A floor robot's domed top has a gap between its centre panels and the raised right side panel. Please fill it with a strip that contrasts in colour. We need 30,000 a year.

Datum: the floor under the body's centre, x aft, y right, z up. In plan the gap's inner edge has corners (-200, 153), (-86, 93.5) R25, (0, 85) R750, (84, 93.5) R25, (200, 174). The centre's fixed panels stop 0.2 mm inside this line and its hinged lid 0.3 mm; the side panel starts 5.5 mm outside it. The tops are spheres of radius 2,000, crowned at z 77 in the centre (78 aft of radius 134) and 80 at the side. At the rear the gap runs down the shell (radius 170 at z 21, leaning in 2.5 degrees) to a rim at z 21. Ahead, stay within radius 144.5, because the bumper moves there.

The deck below, z 65, has 2.4 mm holes at (-50, 93) and (44, 92.7). A loose 2 mm hinge pin along y, at x -73.8, z 69, ends at y 93.9 and must not creep out.

The strip is seen but hardly loaded, so I mould it in ABS and paint it silver. With a 0.2 mm seam on the outer side it is 5.3 mm wide. Its top climbs from the centre's 77 mm dome to 0.1 mm under the side panel, which hides the step between the two. Aft of radius 134 the centre is crowned at 78, so there its edge stands 1 mm above the strip's.

Nothing may show on top, so two 4.2 mm posts stand on the deck over its holes and take 2.2 mm thread-forming screws from below. A third post, 2.8 mm thick, has no screw: it stands 0.2 mm beyond the end of the hinge pin and keeps it in.

At the rear the strip becomes a tail, 2 mm thick, that follows the shell down and ends 0.3 mm above the rim. It narrows to 4.3 mm at its foot, at 0.55 degrees a side, so that the deep slot in the mould lets it go.

CAD program (build123d, mm):

```python
"""Right trim."""

from functools import cache
from math import acos, cos, radians, sqrt, tan
from build123d import *

WALL, LEAST_DRAFT = 2, 0.55
RIM_Z, BODY_R, BODY_LEAN = 21, 170, 2.5  # the shell's lower edge, its radius there and its lean
DECK_TOP = 65
DOME_R = 2000
LID_CROWN = 77
SIDE_CROWN = 80
FIELD = ((-200, 153, 0), (-86, 93.5, 25), (0, 85, 750), (84, 93.5, 25), (200, 174, 0))  # inner edge of a trim
TRIM_W, TRIM_FOOT, SEAM = 5.5, 21.3, 0.2
SIDE_PANEL_R = 144.5
HINGE = (-73.8, 69)
HINGE_PIN = (75.9, 18)
PILOT = {2.2: 1.75, 2.6: 2.1}
TRIM_SCREWS = ((-50, 93), (44, 92.7))


def slope(angle):
    return tan(radians(angle))


def symmetric(half):
    return [*half, *((p[0], -p[1], *p[2:]) for p in reversed(half))]


def outline(points, inset=0.0, z=0.0):
    """A polygon of corners (x, y) or (x, y, radius), set in by inset."""
    spots = [Vector(p[0], p[1], z) for p in points]
    way = 1 if sum(a.cross(b).Z for a, b in zip(spots, spots[1:] + spots[:1])) > 0 else -1
    corners = []
    for k, spot in enumerate(spots):
        before, after = (spot - spots[k - 1]).normalized(), (spots[(k + 1) % len(spots)] - spot).normalized()
        corner = spot + Vector(0, 0, way).cross(before + after) * (inset / (1 + before.dot(after)))
        if len(points[k]) < 3 or not points[k][2]:
            corners.append([corner])
            continue
        r = max(points[k][2] - inset * (1 if before.cross(after).Z * way > 0 else -1), 0.3)
        half = acos(before.dot(after)) / 2
        corners.append([corner - before * r * tan(half), corner + (after - before).normalized() * r * (1 / cos(half) - 1), corner + after * r * tan(half)])
    edges = []
    for this, following in zip(corners, corners[1:] + corners[:1]):
        edges += [Edge.make_three_point_arc(*this)] if len(this) == 3 else []
        edges.append(Edge.make_line(this[-1], following[0]))
    return Wire(edges)


def slab(points, z0, z1, draft=0.7, inset=0.0):
    """That outline from z0 to z1, narrowing by the draft on its way."""
    if not draft:
        return Solid.extrude(Face(outline(points, inset, z0)), (0, 0, z1 - z0))
    return Solid.make_loft([outline(points, inset, z0), outline(points, inset + abs(z1 - z0) * slope(draft), z1)], ruled=True)


def peg(at, d, z0, z1, draft=0.7):
    """Diameter d at z0, narrowing by the draft toward z1."""
    base, height = Plane((at[0], at[1], z0), (1, 0, 0), (0, 0, z1 - z0)), abs(z1 - z0)
    return Solid.make_cone(d / 2, d / 2 - height * slope(draft), height, base) if draft else Solid.make_cylinder(d / 2, height, base)


def pilot(at, size, mouth, end):
    """The cored hole for a thread-forming screw of that size."""
    return peg(at, PILOT[size] + 0.08, mouth, end, LEAST_DRAFT)


def turned(points, start=0, sweep=360):
    """A profile of (r, z) revolved about z; a point (r, z, "arc") is the middle of an arc."""
    spots, edges = [Vector(p[0], 0, p[1]) for p in points], []
    for k, spot in enumerate(spots):
        if len(points[k]) == 3:
            edges.append(Edge.make_three_point_arc(spots[k - 1], spot, spots[(k + 1) % len(spots)]))
        elif len(points[(k + 1) % len(spots)]) == 2:
            edges.append(Edge.make_line(spot, spots[(k + 1) % len(spots)]))
    return Solid.revolve(Face(Wire(edges).rotate(Axis.Z, start)), sweep, Axis.Z)


def round_nose(points, reach):
    return turned(points, 180 - reach, 2 * reach)


def crown(apex, r):
    return apex - DOME_R + sqrt(DOME_R**2 - r * r)


def dome(apex):
    return Solid.make_sphere(DOME_R, Plane((0, 0, apex - DOME_R), (0, 0, -1), (1, 0, 0)))


def body_r(z):
    return BODY_R - (z - RIM_Z) * slope(BODY_LEAN)


CUT, KEEP = Mode.SUBTRACT, Mode.INTERSECT


def field(inset=0.0):
    return slab(symmetric(FIELD), 0, 90, 0, inset)


def trim_envelope():
    return turned([(0, 0), (body_r(0), 0), (body_r(70), 70), (158, 80), (0, 80)], -90)


def trim_terraces():
    """All that lies under three domed steps within the strip's thickness."""
    return dome(LID_CROWN - 0.7) + (dome(LID_CROWN + 0.5) - field(-1.4)) + (dome(SIDE_CROWN - 1.3) - field(-3.9))


def trim_sections():
    """Sections of the right trim: it climbs from the centre field to the side panel."""
    path = Wire([e for e in outline(symmetric(FIELD)).edges() if min(v.Y for v in e.vertices()) > 0])
    count, sections = 44, []
    for k in range(count + 1):
        share = 0.205 + 0.63 * k / count
        spot, way = path.position_at(share), path.tangent_at(share)
        if path.position_at(0).X > 0:
            spot, way = path.position_at(1 - share), -path.tangent_at(1 - share)
        inner, outer = (spot + Vector(-way.Y, way.X) * u for u in (0, TRIM_W - SEAM))
        low, high = crown(LID_CROWN, inner.length), crown(SIDE_CROWN, outer.length) - 0.1
        sections.append(Wire.make_polygon([Vector(p.X, p.Y, z) for p, z in zip((inner, outer, outer, inner), (low, high, high - 2.2, low - 1.6))]))
    return sections


@cache
def make_right_trim():
    skirt = turned([(BODY_R - WALL, TRIM_FOOT), (BODY_R + 1, TRIM_FOOT), (BODY_R + 1, 75), (body_r(75) - WALL, 75)], 35, 20)
    # the tail narrows by the draft toward its foot
    tail = (skirt & slab(symmetric(FIELD), 75, 10, LEAST_DRAFT, SEAM - TRIM_W)) - slab(symmetric(FIELD), 75, 10, -LEAST_DRAFT)
    keeper = peg((HINGE[0], sum(HINGE_PIN) + 1.6), 2.8, HINGE[1] - 1.2, 78, -0.7)  # keeps the hinge pin from walking out
    with BuildPart() as trim:
        add([tail, keeper, *(peg(at, 4.2, DECK_TOP, 78, -0.7) for at in TRIM_SCREWS)])
        add(trim_terraces(), mode=KEEP)
        add(Solid.make_loft(trim_sections()))
        add(trim_envelope(), mode=KEEP)
        add(round_nose([(SIDE_PANEL_R, 60), (180, 60), (180, 85), (SIDE_PANEL_R, 85)], 80), mode=CUT)
        add([pilot(at, 2.2, DECK_TOP, 73.4) for at in TRIM_SCREWS], mode=CUT)
    return trim.part


result = make_right_trim()
```
